Please draw the ring that holds a steel cable tube upright in a robot's column and closes the oil seal round it.

Everything is centred on the tube's axis. The tube's top end is a spigot, 108 mm in diameter and 6 mm long, above a 109.8 mm shoulder; the joint there must be oil-tight. The ring lies on a milled iron pad. In the pad, an O-ring of 3 mm cord sits round the tube in an open recess of 114.6 mm diameter, 3.6 mm deep, and the ring has to cover it. Four M5 threads in the pad lie on a 128 mm circle, at 45° to the motor's direction. That motor's flat side stands only 73 mm from the axis. The load is small: the drag of two seals and the weight of tube and cables. Oil below, dust above. We build 500 robots a year.

The motor and the screw circle leave little choice outside: with the screws at 64 mm radius and the motor at 73, the ring ends at 71. That keeps 2 mm to the motor and 4.2 mm of metal outside each 5.5 mm hole.

Laser-cut S355, 6 mm thick, is as high as the tube's spigot, so both end flush and one seam on top joins them. The 108.2 mm bore slips over the spigot and rests on the shoulder. It also leaves the underside flat from the tube outward, across the O-ring's recess, so the clamped ring keeps the O-ring in. The screws don't squeeze it: it seals between the tube and the recess's wall, which press its 3 mm cord to 2.4 mm, and the 3.6 mm depth leaves it room.

An M5 head reaches in to about 60 mm radius, clear of the seam at 54. The holes are drilled in a jig. The ring is hard-chromed together with its tube after welding.

CAD program (CadQuery, mm):

```python
"""A1 tube flange."""

import cadquery as cq

EASY_PLAY = 0.2
CLEAR = {3: 3.4, 4: 4.5, 5: 5.5, 6: 6.6, 8: 9, 10: 11, 12: 13.5, 16: 17.5, 20: 22, 24: 25}
HOLLOWS = {"A1": dict(tube=(110, 100), flange=142, pcd=128),
           "A6": dict(tube=(65, 60), flange=100, pcd=84)}

TUBE_FLANGE, TUBE_SHOULDER = 6, 1  # the flange is welded on against a shoulder

axis = "A1"
drilled = True

sizes = HOLLOWS[axis]
flange = (
    cq.Workplane("XY")
    .circle(sizes["flange"] / 2)
    .circle((sizes["tube"][0] - 2 * TUBE_SHOULDER + EASY_PLAY) / 2)
    .extrude(TUBE_FLANGE)
)
if drilled:
    flange = (
        flange.faces(">Z")
        .workplane(origin=(0, 0, TUBE_FLANGE))
        .polarArray(sizes["pcd"] / 2, 45, 360, 4)
        .hole(CLEAR[5])
    )

result = flange
```
